A slide-out electronics rack in a round hull has four long bars, and needs a cross frame at two places to keep them in position. Two a year. Sizes are y and z from the hull's axis, in mm.
- The rack passes through a 194 bore.
- Bars: 10 square, centred at (±75, 31) and (±55, -53). The frame slides on along them.
- A plate 126 wide lies on top of the lower bars, and circuit boards stand on it. The space above it must stay open over that width.
- A shelf 6 thick lies on the upper bars, from z 36 to 42, and is notched outside y ±65 for the frame. Batteries sit on the shelf, so nothing may stand above z 42.
- A thin sensor lead runs through at (0, -73), and air should pass.
- Rack load: about 50 N in all. Dry, bare circuits nearby.

With bare circuits close by I want an insulator, and the outline is flat, so this is 5 mm white acetal, laser cut.

It starts as a 193.4 mm disc, which passes the bore with 0.3 mm all round, cut off level at z 42 with the shelf's top. A 130 mm wide opening from just under the plate upward makes it a U. The plate has 2 mm free at each side, and the two arms rise through the shelf's notches, which keep the rib from shifting along the bars.

The bar holes are 10.6 mm square, so the rib slides along without force. The lower pair breaks into the opening, since the bars' tops carry the plate. The upper pair keeps 4.7 mm of web inside and 5.7 mm above.

A 64 x 22 mm slot low down, centred at z -70, lets the sensor lead and some air through.

CAD program (CadQuery, mm):

```python
"""Middle rib, drawn lying flat: x and y here are the brief's y and z from the hull's axis, and z runs along the hull."""

import cadquery as cq

SIDES = (-1, 1)  # port and starboard
FLANGE_BORE = 194
SLIP = 0.6
RIB_T = 5
RIB_D = FLANGE_BORE - SLIP
RIB_GAP = 130
RIB_WINDOW = (64, 22, -70)
BAR = 10
UPPER_BAR, LOWER_BAR = (75, 31), (55, -53)
SHELF_T = 6
SHELF_TOP = UPPER_BAR[1] + BAR / 2 + SHELF_T


def cut_out(x, y, radius):
    """A rounded opening through the rib, between two x and two y."""
    return (
        cq.Workplane("XY")
        .center(sum(x) / 2, sum(y) / 2)
        .rect(abs(x[1] - x[0]), abs(y[1] - y[0]))
        .extrude(RIB_T)
        .edges("|Z")
        .fillet(radius)
    )


BAR_POINTS = [(s * y, z) for y, z in (UPPER_BAR, LOWER_BAR) for s in SIDES]


def rib_outline():
    """A disc that passes the flanges and ends level with the shelf."""
    above_shelf = (
        cq.Workplane("XY")
        .box(RIB_D, RIB_D, RIB_T, centered=(True, False, False))
        .translate((0, SHELF_TOP, 0))
    )
    return cq.Workplane("XY").circle(RIB_D / 2).extrude(RIB_T).cut(above_shelf)


def make_middle_rib():
    return (
        rib_outline()
        .pushPoints([(0, RIB_WINDOW[2])])
        .slot2D(*RIB_WINDOW[:2])
        .cutBlind(RIB_T)
        .cut(cut_out((-RIB_GAP / 2, RIB_GAP / 2), (LOWER_BAR[1] + BAR / 2 - SLIP / 2, RIB_D), 2))
        .pushPoints(BAR_POINTS)
        .rect(BAR + SLIP, BAR + SLIP)
        .cutBlind(RIB_T)
    )


result = make_middle_rib()
```
